One of a robot's two dispensing units must move sideways by 2 mm each way, so that the user can match the needles' pitch to the work. A micrometer sets it, a spring takes up the play.

Datum: the needle's axis (x = 0), z = 0 at the guide pins, y = 0 on the tool plate's face, counted forward.
- 4 mm pins in the tool plate stand 6.5 out: two guides at x ±20, z = 0; one stop at x = 8, z = 27.
- M4 clamping threads in the tool plate: x = 20, z -20 and x -19, z -24.
- Barrel block: 28 wide, z 43 to 56, back face at y = 8.5; two M4 threads at x ±9, z 49.5.
- Micrometer: 6 mm stem, 10 long; 3.5 mm spindle with 6.5 of travel, its end 18 from the stem's shoulder at mid-setting. Spring: 4.5 across, 24 fitted, with a 4.5 ball and an M6 x 6 plug.
- Load 25 N down, 36 ahead of the plate.
- Needle tip at z -72.
- 300 a year.

The holder slides on the two guide pins in slots 4.02 wide. With 0.02 play over 40 mm, the tip 72 below can swing by about 0.04 mm each way until the holder is clamped. The clamping slots are 9 long for M4 screws, which gives 2.5 each way and ends the travel.

The third pin stands still between micrometer and spring. The spindle pushes on one side, the ball on the other, so the holder follows the micrometer both ways. Both lie in one line at mid-thickness: a 6.02 bore from the right for the stem, a 5 mm bore from the left for ball and spring, with an M6 thread for its plug. In a 10 mm plate this leaves 2 mm of wall beside the stem. An M3 screw from above locks it.

The barrel block stands on a 1.5 mm ledge, which takes the 25 N down off its screws. They still keep the block from tipping forward: 25 x 27.5 / 6.5 = 106 N, or 53 N each, which is little for an M4. Milled from 6061 and anodised.

CAD program (FreeCAD, mm):

```python
"""Tool holder. The right holder sets the pitch of the needles. A third pin lies between the micrometer and a spring with a ball, so that it follows both ways.

Here x = 0 and y = 0 lie on the needle's axis, and the front is toward -y: the tool plate's face is at y = 36, the guide pins are at z = 290."""

import math
import FreeCAD as App
import Part
from FreeCAD import Vector

SHOULDER = 1.5
PLATE_Y = 288
UNIT_Y = 252
HOLDER_W, HOLDER_T, HOLDER_Z = 56, 10, (258, 328)
HOLDER_BACK = PLATE_Y - UNIT_Y
HOLDER_FRONT = HOLDER_BACK - HOLDER_T
KNOB_AT = (20, 270)
CLAMP_AT = (-19, 266)
MICROMETER_Z = 317
MICROMETER_LOCK_X = 21
PIN_D, PIN_PITCH, GUIDE_W, GUIDE_DEPTH, GUIDE_Z = 4, 40, 4.02, 7, 290  # a holder slides on two pins of the tool plate
PITCH_TRAVEL = 5
ANVIL_X = 8
ANVIL_SLOT_W = 4.3
PLUG_L = 6
BLOCK_W = 28
BLOCK_Z = (333, 346)
BLOCK_SCREWS = 18
BLOCK_BACK, BLOCK_SINK = HOLDER_FRONT + SHOULDER, 4.5  # the block stands on a ledge of its holder
COARSE = {3: 0.5, 4: 0.7, 5: 0.8, 6: 1, 8: 1.25}
CLEAR = {3: 3.4, 4: 4.5, 5: 5.5, 8: 9}
HEAD_ROOM = {3: 6, 4: 8, 5: 10, 8: 15}
POINT = math.tan(math.radians(31))  # a drill's point, as a share of its radius
DOWEL_FIT = 0.02  # under size where the pin is pressed in, over size where it locates


def drilled(r, depth, mouth, way):
    """A blind hole with the drill's point at its end."""
    point = Part.makeCone(r, 0, r * POINT, mouth + way * depth, way)
    return Part.makeCylinder(r, depth, mouth, way).fuse(point)


def mirrored(half):
    """An outline that is symmetric about its second axis, from its right half."""
    return [*half, *[(-a, b) for a, b in reversed(half)]]


def slot(at, length, width, depth):
    """A slot along x, sunk into the holder's back."""
    x, z = at
    r = width / 2
    a = length / 2 - r

    def p(dx, dz):
        return Vector(x + dx, HOLDER_BACK, z + dz)

    wire = Part.Wire([
        Part.LineSegment(p(-a, -r), p(a, -r)).toShape(),
        Part.Arc(p(a, -r), p(a + r, 0), p(a, r)).toShape(),
        Part.LineSegment(p(a, r), p(-a, r)).toShape(),
        Part.Arc(p(-a, r), p(-a - r, 0), p(-a, -r)).toShape(),
    ])
    return Part.Face(wire).extrude(Vector(0, -depth, 0))


PITCH_PINS = [(-PIN_PITCH / 2, GUIDE_Z), (PIN_PITCH / 2, GUIDE_Z)]
ANVIL_PIN = (ANVIL_X, MICROMETER_Z)
BLOCK_MIDDLE = sum(BLOCK_Z) / 2
HOLDER_MIDDLE = HOLDER_BACK - HOLDER_T / 2
BLOCK_POINTS = [(-BLOCK_SCREWS / 2, BLOCK_MIDDLE), (BLOCK_SCREWS / 2, BLOCK_MIDDLE)]
STEM_DEPTH = HOLDER_W / 2 - ANVIL_X - PIN_D


def slot_lengths(travel):
    """Of a clamping slot, which ends a holder's travel, and of a slot on a pin."""
    return PIN_D + travel, PIN_D + travel + 1


def holder_plate(pins, travel):
    """Slides on two pins of the tool plate, and two screws clamp it."""
    clamping, guiding = slot_lengths(travel)
    outline = mirrored([(HOLDER_W / 2, HOLDER_Z[0]), (HOLDER_W / 2, HOLDER_Z[1]), (BLOCK_W / 2 + 1, HOLDER_Z[1]), (BLOCK_W / 2 + 1, BLOCK_Z[1])])
    points = [Vector(x, HOLDER_BACK, z) for x, z in outline]
    plate = Part.Face(Part.makePolygon(points + points[:1])).extrude(Vector(0, -HOLDER_T, 0))
    plate = plate.makeFillet(3, [e for e in plate.Edges if e.BoundBox.YLength > HOLDER_T / 2])

    for at in (KNOB_AT, CLAMP_AT):
        plate = plate.cut(slot(at, clamping, CLEAR[4], HOLDER_T))
    for at in pins:
        plate = plate.cut(slot(at, guiding, GUIDE_W, GUIDE_DEPTH))

    # the block's ledge
    plate = plate.cut(Part.makeBox(HOLDER_W, BLOCK_BACK - HOLDER_FRONT, BLOCK_Z[1] - BLOCK_Z[0], Vector(-HOLDER_W / 2, HOLDER_FRONT, BLOCK_Z[0])))

    # block screws
    for x, z in BLOCK_POINTS:
        mouth = Vector(x, HOLDER_BACK, z)
        plate = plate.cut(Part.makeCylinder(HEAD_ROOM[4] / 2, BLOCK_SINK, mouth, Vector(0, -1, 0)))
        plate = plate.cut(Part.makeCylinder(CLEAR[4] / 2, HOLDER_BACK - BLOCK_BACK, mouth, Vector(0, -1, 0)))
    return plate


holder = holder_plate(PITCH_PINS, PITCH_TRAVEL)
holder = holder.cut(slot(ANVIL_PIN, slot_lengths(PITCH_TRAVEL)[1], ANVIL_SLOT_W, GUIDE_DEPTH))

# micrometer stem
r = (6 + DOWEL_FIT) / 2
mouth, way = Vector(HOLDER_W / 2, HOLDER_MIDDLE, MICROMETER_Z), Vector(-1, 0, 0)
holder = holder.cut(drilled(r, STEM_DEPTH, mouth, way))
holder = holder.cut(Part.makeCone(r + 0.3, r, 0.3, mouth, way))

# return spring
mouth, way = Vector(-HOLDER_W / 2, HOLDER_MIDDLE, MICROMETER_Z), Vector(1, 0, 0)
holder = holder.cut(drilled((6 - COARSE[6]) / 2, HOLDER_W - STEM_DEPTH, mouth, way))
holder = holder.cut(Part.makeCylinder(6 / 2, PLUG_L + 2, mouth, way))

# micrometer lock
holder = holder.cut(Part.makeCylinder(3 / 2, HOLDER_Z[1] - MICROMETER_Z, Vector(MICROMETER_LOCK_X, HOLDER_MIDDLE, HOLDER_Z[1]), Vector(0, 0, -1)))

result = holder.removeSplitter()
Part.show(result)
```
